In a model helicopter, a 112-tooth acetal gear of module 0.7 with a 6 mm face drives the tail at 4.67 times rotor speed. We need the small gear that runs on it, on an upright 4 mm steel shaft 47.75 mm from the large gear's axis.

Heights count from the underside of the large gear's teeth. The shaft has a cross hole for a 1.5 x 8 mm spring pin at 7.8 mm. A 4 x 9 x 4 mm ball bearing starts at 11.5 mm, and the gear locates against its inner ring, which is 5.6 mm across. It turns at 10,300 rpm with up to 0.3 N m, without oil, at up to 50 °C.

The ratio asks for 112 / 4.67 = 24 teeth. Acetal runs dry, but wears faster against acetal than against steel, so its life is to be tested. The load is small: 0.3 N m on the 8.4 mm pitch radius is only 36 N. Over a 6 mm face that gives about 36 / (6 x 0.7 x 0.34) = 25 MPa at the tooth roots.

The blank is turned and reamed to 4.02 mm, then hobbed. Above the teeth stands a boss 8 mm across, as wide as the pin is long, so the pin ends flush. The pin presses on 2 mm of plastic at each side with about 50 N, or 17 MPa.

The boss stops 0.4 mm short of the bearing. A smaller collar of 5.4 mm goes the rest of the way, so the gear touches the inner ring and never rubs on the part that stands still. The pin hole is drilled in a jig.

CAD program (FreeCAD, mm):

```python
"""Tail pinion. Runs on the tail drive gear, pinned to the countershaft"""

import math
import FreeCAD as App
import Part
from FreeCAD import Vector

X = Vector(1, 0, 0)


def sin(degrees):
    return math.sin(math.radians(degrees))


def cos(degrees):
    return math.cos(math.radians(degrees))


PIN_D = 1.5
BLOCK_FACES = (163, 220)
BACKLASH = 0.05
TAIL_MODULE = 0.7
TAIL_PINION_TEETH = 24
TAIL_GEAR_Z = 151.5
TAIL_FACE = 6
LIP = 0.4
BEVEL_BOSS = 8
SHAFT_D = 4
COUNTER_PIN_Z = 159.3


def tooth_form(module, teeth, backlash=BACKLASH):
    """Points (radius, half the tooth's angle) of an involute flank at 20 degrees, from root to tip."""
    pitch = module * teeth / 2
    pressure = math.radians(20)
    base, root, tip = pitch * math.cos(pressure), pitch - 1.25 * module, pitch + module
    half = math.pi / 2 / teeth - backlash / pitch / 2 + math.tan(pressure) - pressure
    radii = [root] + [base + (tip - base) * k / 2 for k in range(3)]
    rolls = [math.acos(min(base / r, 1)) for r in radii]
    return [(r, math.degrees(half - math.tan(a) + a)) for r, a in zip(radii, rolls)]


def toothed(flank, teeth):
    """The outline of a wheel with that flank; the first tooth stands at +x."""
    def point(r, angle):
        return Vector(r * cos(angle), r * sin(angle), 0)

    edges = []
    for k in range(teeth):
        middle = k * 360 / teeth
        up, down = ([point(r, middle + hand * a) for r, a in flank] for hand in (-1, 1))
        following = point(flank[0][0], middle + 360 / teeth - flank[0][1])
        edges += [
            Part.LineSegment(up[0], up[1]).toShape(),
            Part.Arc(up[1], up[2], up[3]).toShape(),
            Part.LineSegment(up[3], down[3]).toShape(),
            Part.Arc(down[3], down[2], down[1]).toShape(),
            Part.LineSegment(down[1], down[0]).toShape(),
            Part.LineSegment(down[0], following).toShape(),
        ]
    return Part.Face(Part.Wire(edges))


def cross_pin_hole(z, d):
    return Part.makeCylinder(PIN_D / 2, d + 1, Vector(d / 2, 0, z), -X)


top = BLOCK_FACES[0] - TAIL_GEAR_Z
pinion = toothed(tooth_form(TAIL_MODULE, TAIL_PINION_TEETH), TAIL_PINION_TEETH).extrude(Vector(0, 0, TAIL_FACE))
pinion = pinion.fuse(Part.makeCylinder(BEVEL_BOSS / 2, top - LIP)).removeSplitter()
pinion = pinion.fuse(Part.makeCylinder(2.7, top)).removeSplitter()
pinion = pinion.cut(Part.makeCylinder(SHAFT_D / 2 + 0.01, top + 2, Vector(0, 0, -1)))
pinion = pinion.cut(cross_pin_hole(COUNTER_PIN_Z - TAIL_GEAR_Z, BEVEL_BOSS))

result = pinion
Part.show(result)
```
